Design the cover for the cable box on the left of a welding robot's elbow. Behind it, none of them proud of the box's face, lie plug pairs and a belt motor.

- Box face: 125 mm along x and 156 mm along z (x 0 to 125, z 104 to 260), corner radius 11 mm
- Tapped M4 holes at x 11 and 114, z 115 and 249; button-head screws 7.6 mm across
- A 0.5 mm rubber gasket between, to be pressed to 0.4 mm all round, also midway between screws up to 134 mm apart
- Spatter and dust outside; opened for service
- It rides on the moving arm, so every gram loads the shoulder
- Quantity: 1,000 a year

Nothing behind the face stands proud, so the lid can be a flat plate with the box's own outline and no overhang to catch on a fixture. What sizes it is the gasket: between screws 134 mm apart the plate must not bow away. I choose 3 mm; half that thickness would be eight times less stiff. Even so, 3 mm cannot press the brief's rubber midway. Squeezing an 8 mm wide strip by a fifth takes about 1 N/mm², or 8 N per mm of edge. Each long edge has half the plate to bear it, 62.5 × 3³ / 12 = 141 mm⁴, which bows 8 × 134⁴ / (384 × 70,000 × 141) = 0.7 mm even with its ends held level, and the whole squeeze is 0.1 mm. To hold that to 0.01 mm, the plate would have to be 12 mm thick and weigh 0.6 kg. So I ask the gasket's designer for soft closed-cell foam instead, 1.5 mm thick and pressed to 1 mm, with 10 mm holes for M5 washers round the screws: those are 1 mm thick, M4 ones only 0.8 mm. This gives up the brief's 0.5 mm rubber and its 0.4 mm gap, so the lead engineer has to agree before the gasket is cut. Foam pushes back with 0.1 N/mm² at most, so the bow falls to 0.07 mm, or 0.34 mm if the ends tilt freely, out of 0.5 mm of squeeze. At least 0.16 mm of squeeze is left midway. The plate needs no other shape for this; it stands 1 mm off the box, on the washers.

In 5052 aluminium it weighs 58 cm³ × 2.68 = 0.16 kg, against 0.46 kg in steel. The laser cuts the outline with its 11 mm corners and the four 4.5 mm holes in one go, with no tool to pay for. The edges are then deburred, since hands go near them at service, and the plate is painted.

The part in build123d (millimetres):

```python
"""Elbow lid, drawn flat: the box's z runs along y here, and the lid's outer face lies on z = 0."""

import math
from build123d import *

CLEAR = {3: 3.4, 4: 4.5, 5: 5.5, 6: 6.6, 8: 9, 10: 11, 12: 13.5, 14: 15.5, 16: 18}  # ISO 273
PLATE_T = 3  # stiff enough for a foam gasket, not for solid rubber
BARREL_L = 125
CASE_Y = 166
CASE_Z = (104, 260)
Z = Vector(0, 0, 1)


def polar(r, angle, z=0):
    return Vector(r * math.cos(math.radians(angle)), r * math.sin(math.radians(angle)), z)


def corners(u0, u1, v0, v1, r):
    return [(u1 - r, v0 + r, r), (u1 - r, v1 - r, r), (u0 + r, v1 - r, r), (u0 + r, v0 + r, r)]


def outline(circles, out=Z, level=0, inset=0):
    """The face inside a band drawn anticlockwise round circles (u, v, r); a negative r is a hollow. u and v are the two axes beside out."""
    lay = lambda p: (level, p.X, p.Y) if out.X else (p.X, level, p.Y) if out.Y else (p.X, p.Y, level)
    wheels = [(Vector(u, v), r - inset) for u, v, r in circles]
    pairs = list(zip(wheels, wheels[1:] + wheels[:1]))
    normals = [math.degrees(math.atan2((b - a).Y, (b - a).X) - math.acos((r - s) / (b - a).length)) for (a, r), (b, s) in pairs]
    edges = []
    for k, ((a, r), (b, s)) in enumerate(pairs):
        come, go = normals[k - 1], normals[k]
        turn = (go - come) % 360 if r > 0 else -((come - go) % 360)
        edges.append(Edge.make_three_point_arc(*(lay(a + polar(r, t)) for t in (come, come + turn / 2, go))))
        edges.append(Edge.make_line(lay(a + polar(r, go)), lay(b + polar(s, go))))
    face = Face(Wire(edges))
    return face if face.normal_at().dot(out) > 0 else -face


CASE_OUTLINE = corners(0, BARREL_L, *CASE_Z, 11)
CASE_SPOTS = [(x, CASE_Y, z) for x in (11, BARREL_L - 11) for z in (CASE_Z[0] + 11, CASE_Z[1] - 11)]
circles = CASE_OUTLINE
thickness = PLATE_T
spots = [(x, z) for x, _, z in CASE_SPOTS]
screw = CLEAR[4]
windows = ()
slots = ()

with BuildPart() as sheet:
    with BuildSketch():
        add(outline(circles) if isinstance(circles, list) else circles)
        with Locations(*spots):
            Circle(screw / 2, mode=Mode.SUBTRACT)
        for window in windows:
            add(window, mode=Mode.SUBTRACT)
        for at in slots:
            with Locations(at):
                SlotOverall(CLEAR[4] + 5, CLEAR[4], mode=Mode.SUBTRACT)
    extrude(amount=thickness)

result = sheet.part
```
